Between two links of a robot arm lies a ring clamp with screws that nobody should touch. Design one half of its cover; both halves are alike, since the links are already joined when it goes on. No fastener may show.

z runs from the moving seam along the joint's axis. The next link, Ø150, turns just below z = 0. The clamp turns with it and reaches radius 70.5 mm, from z = 0.5 to 16.5. The cover belongs to the housing, which has a lip of radius 74.7 mm from z = 17 to 20 and is Ø154 above it. On two opposite sides, the lip has a slot 1.6 mm high and 1 mm deep at its upper edge, with a flat floor 24 mm long. The halves part midway between the slots.

Only hands load it. Service staff take it off now and then. 2,400 halves a year.

With no visible fastener, the halves must hold each other. I mould them in PC-ABS, which is springy enough for snap hooks.

Outside, the band widens from Ø150 to Ø154 and so joins both links. It starts 0.8 mm above the turning link. The wall is about 1.6 to 2.1 mm thick, with a seat for the lip. A rib in the middle of each half lies in the lip's slot and stops sliding and turning.

One end has a hook 1.1 mm thick and 10 mm long; the other has the notch for its twin. Passing the 0.4 mm barb bends the hook by about 1.5 × 1.1 × 0.4 / 8² = 1%, which PC-ABS bears. A small tab beside each notch fits behind the other half's wall, so the barb can't spring out.

By itself that would lock service staff out too: the catch is square, and the wall covers the hook. So each half has a 1.5 mm hole, drilled through the wall into the middle of its notch. There a pin pushes the other half's barb in by 0.4 mm or somewhat more, until its full height is clear; the clamp lies 2.5 mm behind the hook.

The cone gives draft, but the rib overhangs the wall below it by 1 mm, so the mould needs a lifter there. The gate sits on a pad inside, sunk 0.6 mm, so its 0.5 mm stub stays below the rim.

The part in CadQuery (millimetres):

```python
"""Large seam band."""

import math
import cadquery as cq


class Sizes:
    """A named set of sizes."""

    def __init__(self, **sizes):
        self.sizes = sizes

    def __getattr__(self, name):
        return self.sizes[name]


SEAM_GAP = 0.8  # a seam band clears the next link
LARGE_SKIN = Sizes(rows=((20, 77), (70, 79), (125, 78), (165, 73.5), (200, 59), (230, 36)))
LIP = 3  # seat of the seam band
BAND = Sizes(wall=2, play=0.2, split=0.1, draft=0.6)
BAND_KEY = Sizes(width=1.6, depth=1)  # a slot in each side of the lip, and a rib in each half of the band, keep it from sliding and turning
BAND_GATE = Sizes(angle=70, width=4, thick=1.4, sink=0.6, lap=0.6, d=1.3, vestige=0.5)  # a pin gate on a pad inside the band, sunk deeper than its vestige
HOOK = Sizes(thick=1.1, root=3, length=9.5, barb=0.4, ramp=1.5, play=0.1, release=1.5)  # each half of a seam band snaps into the other; release: a hole for the pin that frees it
BAND_LAP = Sizes(thick=1, tip=0.7, ramp=0.5, length=2, height=2, play=0.05)  # a tab behind the other half's wall holds each notch down on its barb
LARGE = Sizes(seam_r=75, band=20, lip_r=74.7)


def slope(degrees):
    return math.tan(math.radians(degrees))


def turned(body, degrees):
    """The body, turned about the band's axis."""
    return body.rotate((0, 0, 0), (0, 0, 1), degrees)


def band_profile(s, skin):
    outside, seat_r, top = skin.rows[0][1], s.lip_r + BAND.play, s.band - BAND.play
    return [(s.seam_r - BAND.wall + 0.4, SEAM_GAP), (s.seam_r, SEAM_GAP), (outside, top), (seat_r, top), (seat_r, top - LIP)]


def band_key(s, play=0):
    """The slot in the lip; with play, the rib that lies in it."""
    r, flat = s.lip_r + 2 * BAND.play, s.lip_r - BAND_KEY.depth + play
    half = math.sqrt(r**2 - flat**2)
    return (
        cq.Workplane("XY", origin=(0, 0, s.band - BAND_KEY.width + play))
        .moveTo(-half, flat)
        .threePointArc((0, r), (half, flat))
        .close()
        .extrude(BAND_KEY.width - 2 * play)
    )


def along_band(s, skin, outline, past=0):
    """A strip up the inside of a band's cone, and so far past it; the outline's points are (out from the cone, round from the split)."""
    (low_r, low), *_, (high_r, high) = band_profile(s, skin)
    wires = []
    for r, z in [(low_r, low), (high_r, high)] + [(high_r, high + past)] * bool(past):
        points = [cq.Vector((r + out) * math.cos(arc / r), (r + out) * math.sin(arc / r), z) for out, arc in outline]
        wires.append(cq.Wire.makePolygon(points, close=True))
    return cq.Workplane(obj=cq.Solid.makeLoft(wires, True))


def band_barb(s, skin, past=0):
    catch = HOOK.ramp - HOOK.length
    return along_band(s, skin, [(-HOOK.barb / 2, -HOOK.length), (HOOK.barb, catch - 0.4), (HOOK.barb, catch), (-HOOK.barb / 2, catch)], past)


def band_notch(s, skin):
    start, end, deep = -HOOK.length - HOOK.play, HOOK.ramp - HOOK.length + HOOK.play, HOOK.barb + HOOK.play
    return turned(along_band(s, skin, [(-deep, start), (deep, start), (deep, end), (-deep, end)], LIP), 180)


def band_release(s, skin):
    """Where a pin reaches the other half's barb, through the wall into the middle of the notch."""
    (low_r, low), *_, (high_r, high) = band_profile(s, skin)
    r = (low_r + high_r) / 2
    pin = cq.Workplane("YZ", origin=(r, 0, (low + high) / 2)).circle(HOOK.release / 2).extrude(2 * BAND.wall)
    return turned(pin, 180 - math.degrees((HOOK.length - HOOK.ramp / 2) / r))


def band_lap(s, rebate=False):
    """The tab on a half's notched end, or the rebate over its hook that takes the other half's tab."""
    seat_r, room = s.lip_r + BAND.play, BAND.play * rebate
    r, end = seat_r + BAND_LAP.play * rebate, BAND_LAP.length + room
    lap = (
        cq.Workplane("XY", origin=(0, 0, s.band - BAND.play))
        .polyline([(r - 1, -1), (r + BAND_LAP.thick, -1), (r + BAND_LAP.thick, end - BAND_LAP.ramp), (r + BAND_LAP.tip, end), (r - 1, end)])
        .close()
        .extrude(-BAND_LAP.height - room, taper=BAND.draft)
        .cut(cq.Workplane("XY").circle(seat_r).extrude(s.band))
    )
    return lap if rebate else turned(lap, 180)


def band_gate(s, skin, z):
    """A workplane at the middle of the gate's pad, before it is turned to its angle; the pad stands as far inside the cone as the hook."""
    bore_r = band_profile(s, skin)[0][0]
    return cq.Workplane("XY", origin=(bore_r + (BAND_GATE.lap - HOOK.thick) / 2, 0, z))


def band_gate_pocket(s, skin):
    grow = 2 * BAND_GATE.sink * slope(5)
    pocket = (
        band_gate(s, skin, SEAM_GAP)
        .rect(HOOK.thick + BAND_GATE.lap + grow, BAND_GATE.width + grow)
        .extrude(BAND_GATE.sink, taper=5)
    )
    return turned(pocket, BAND_GATE.angle)


def make_seam_band(s, skin):
    """Half of the cover over a clamp. It is split midway between the lip's slots, to go on once the clamp is tight."""
    (low_r, low), *_, (high_r, high) = profile = band_profile(s, skin)
    tongue = [(low_r - HOOK.thick, low), (low_r, low), (high_r, high), (high_r - HOOK.thick, high)]
    free, root = (math.degrees(arc / low_r) for arc in (HOOK.length + 0.5, HOOK.root))
    ends = [(-1, 0), (BAND.split + s.band * slope(BAND.draft), 0), (BAND.split, s.band), (-1, s.band)]
    face = SEAM_GAP + BAND_GATE.sink

    hook = cq.Workplane("XZ").polyline(tongue).close().revolve(free + root, (0, 0, 0), (0, 1, 0))
    pad = (
        band_gate(s, skin, face)
        .rect(HOOK.thick + BAND_GATE.lap, BAND_GATE.width)
        .extrude(BAND_GATE.thick, taper=BAND.draft)
    )
    vestige = band_gate(s, skin, face - BAND_GATE.vestige).circle(BAND_GATE.d / 2).extrude(BAND_GATE.vestige)

    return (
        cq.Workplane("XZ")
        .polyline(profile)
        .close()
        .revolve(180, (0, 0, 0), (0, 1, 0))
        .cut(cq.Workplane("YZ").polyline(ends).close().extrude(2 * s.seam_r, both=True))
        .union(turned(hook, -free))
        .union(band_barb(s, skin))
        .union(band_key(s, BAND.play))
        .union(band_lap(s))
        .union(turned(pad, BAND_GATE.angle))
        .cut(band_notch(s, skin))
        .cut(band_lap(s, rebate=True))
        .cut(band_gate_pocket(s, skin))
        .cut(band_release(s, skin))  # drilled after moulding
        .union(turned(vestige, BAND_GATE.angle))
    )


result = make_seam_band(LARGE, LARGE_SKIN)
```
